A robot's wrist joint needs a removable cover over its circuit board and brake. The round housing is 80 mm outside and 71 mm inside, and is cut off by a slanted plane; heights count along the axis from that seat's lowest point, and it rises to 47 mm on the opposite side. A foam gasket on the seat should end up 1.35 mm thick. Four pillars with M3 threads end at 61.6 mm, on a 52 mm circle, 45° either side of the slope's line. Wires loop up to 66 mm. The cover meets sanding dust, splashes and knocks, and must come off for service. Make 1,000 a year.

A deep shell with bosses, 1,000 times a year, suits injection moulding in ABS. The wall is 2.5 mm throughout the shell, and 1.5° of draft lets it leave the mould along the axis. The top stands at 72 mm, so its inside clears the wires by 3.5 mm.

Four 10 mm bosses reach down to the pillars. Each ends in a 2.5 mm floor, on which an M3 screw and its sealing washer bear, with the head sunk about 4 mm below the top. The pillars take the clamping force and so fix the gasket's squeeze.

The slanted edge would slide sideways on soft foam. Four ribs therefore reach 5 mm into the housing's bore, with 0.2 mm of play a side, and centre the cap. They are only 1.2 mm thick at the tip, to limit sink marks, but their draft widens them to 2.0 and 2.4 mm under the top, close to the wall's 2.5 mm. Sink marks are therefore likely outside, near the top edge; they harm the looks, not the fit. The top edge is rounded by 7 mm.

The model, in FreeCAD:

```python
"""Wrist cap. z = 0 lies 3 mm below the seat's lowest point, so every z here is 3 mm more than the brief's height. The seat rises toward +x."""

import FreeCAD as App
import Part
from FreeCAD import Vector
from math import atan2, cos, degrees, radians, sin, tan

CLEAR = 3.4
HEAD = 5.5  # ISO 4762

END_TURN = 5
PLATE_PILOT = 3
PLATE_THICK = 7
PILLARS = (45, 135, 225, 315)
CARRIER_HEIGHT = 24.5
SHORT_PILLAR = 10
BOARD = 1.6
GUARD_THICK = 2
GASKET_GAP = 1.35
CAP_WALL = 2.5
BOSS = 10
CAP_RIBS, RIB, RIB_PLAY = (60, 120, 240, 300), (1.2, 3, 5), 0.2  # they centre a cap in its housing: thickness, width, depth

# The origin is where the neck's axis (+x) meets the joint's; the cap is at +z, the output at -z.
radius = 40
depth = 9
out = 61  # to the mouth of the socket on the output
top = 75  # to the end of the cap
cut_low = 3  # the cap's slanted seat, opposite the neck
cut_high = 50  # and on the neck's side
wall = 4.5
web = 4.5  # of the output flange
rigid_width = 6.5
cross_width = 14.5
brim = 2.5
stack = 14
wells = (0, 0)  # ring pockets for the end turns: depth in the housing's floor, in the brake plate
pillar_circle = 52

room = radius - wall
foot = -out - depth
rigid_z = foot + web
inner_z = rigid_z + rigid_width
brim_z = inner_z + cross_width
gear_z = brim_z + brim
floor = gear_z + 12.5
stack_z = floor - wells[0] + END_TURN + 1
winding_top = stack_z + stack + END_TURN
rear_z = winding_top + 1 - wells[1]
belt = rear_z + PLATE_PILOT
brake_z = belt + PLATE_THICK
reader_z = brake_z + CARRIER_HEIGHT
board_z = reader_z + SHORT_PILLAR
guard_z = board_z + BOARD + SHORT_PILLAR
boss_z = guard_z + GUARD_THICK + SHORT_PILLAR

WRIST_CAP_EDGE = 7
CAP_DRAFT = 1.5


def circle(diameter, angles, z=0):
    return [Vector(diameter / 2 * cos(radians(a)), diameter / 2 * sin(radians(a)), z) for a in angles]


def slant():
    """The seat of the cap."""
    angle = degrees(atan2(cut_high - cut_low, 2 * radius))
    return App.Placement(Vector(0, 0, (cut_low + cut_high) / 2), App.Rotation(Vector(0, -1, 0), angle))


def dome(wall=0):
    """A cap's outer body, or with a wall the room in it; both run on below the seat."""
    low, high, lean = cut_low - 6 - wall, top - wall, tan(radians(CAP_DRAFT))
    r_low, r_high = [radius - wall - (z - cut_low - 10) * lean for z in (low, high)]
    body = Part.makeCone(r_low, r_high, high - low, Vector(0, 0, low))
    rim = [e for e in body.Edges if e.BoundBox.ZMin > high - 0.1]
    return body.makeFillet(WRIST_CAP_EDGE - wall, rim)


def cap_bosses():
    height = top - 1 - boss_z
    return [Part.makeCone(BOSS / 2, BOSS / 2 + height * tan(radians(1)), height, p)
            for p in circle(pillar_circle, PILLARS, boss_z)]


def cap_holes():
    height, r = top - boss_z, (HEAD + 1) / 2
    heads = [Part.makeCone(r, r + height * tan(radians(1)), height, p)
             for p in circle(pillar_circle, PILLARS, boss_z + CAP_WALL)]
    # start a little below the boss and end a little inside the head's recess
    shanks = [Part.makeCylinder(CLEAR / 2, CAP_WALL + 2, p - Vector(0, 0, 1))
              for p in circle(pillar_circle, PILLARS, boss_z)]
    return heads + shanks


def cap_ribs():
    thick, width, depth = RIB
    face, back = room - RIB_PLAY, room - width
    limit = dome(CAP_WALL / 2)
    ribs = []
    for angle in CAP_RIBS:
        seat = (cut_low + cut_high) / 2 + (cut_high - cut_low) / 2 * cos(radians(angle)) * room / radius
        outline = [(back, seat - depth), (face - 1, seat - depth), (face, seat - depth / 2), (face + 0.1, seat + depth), (radius, seat + depth),
                   (radius, top), (back - 0.7, top)]
        points = [Vector(x, -2 * thick, z) for x, z in outline]
        rib = Part.Face(Part.makePolygon(points + points[:1])).extrude(Vector(0, 4 * thick, 0))

        sections = []
        for rise in (0, top):
            grow = rise * tan(radians(0.55))
            x, y, z = 5 * width / 2 + grow, thick / 2 + grow, seat - depth - 1 + rise
            corners = [Vector(room - x, -y, z), Vector(room + x, -y, z), Vector(room + x, y, z), Vector(room - x, y, z)]
            sections.append(Part.makePolygon(corners + corners[:1]))
        rib = rib.common(Part.makeLoft(sections, True, True))

        rib.rotate(Vector(0, 0, 0), Vector(0, 0, 1), angle)
        ribs.append(rib.common(limit))
    return ribs


def cap():
    body = dome().cut(dome(CAP_WALL))
    body = body.multiFuse(cap_bosses()).removeSplitter()
    for hole in cap_holes():
        body = body.cut(hole)
    size = 6 * radius
    above = Part.makeBox(size, size, size, Vector(-size / 2, -size / 2, GASKET_GAP))
    body = body.common(above.transformed(slant().toMatrix()))
    return body.multiFuse(cap_ribs()).removeSplitter()


result = cap()
Part.show(result)
```
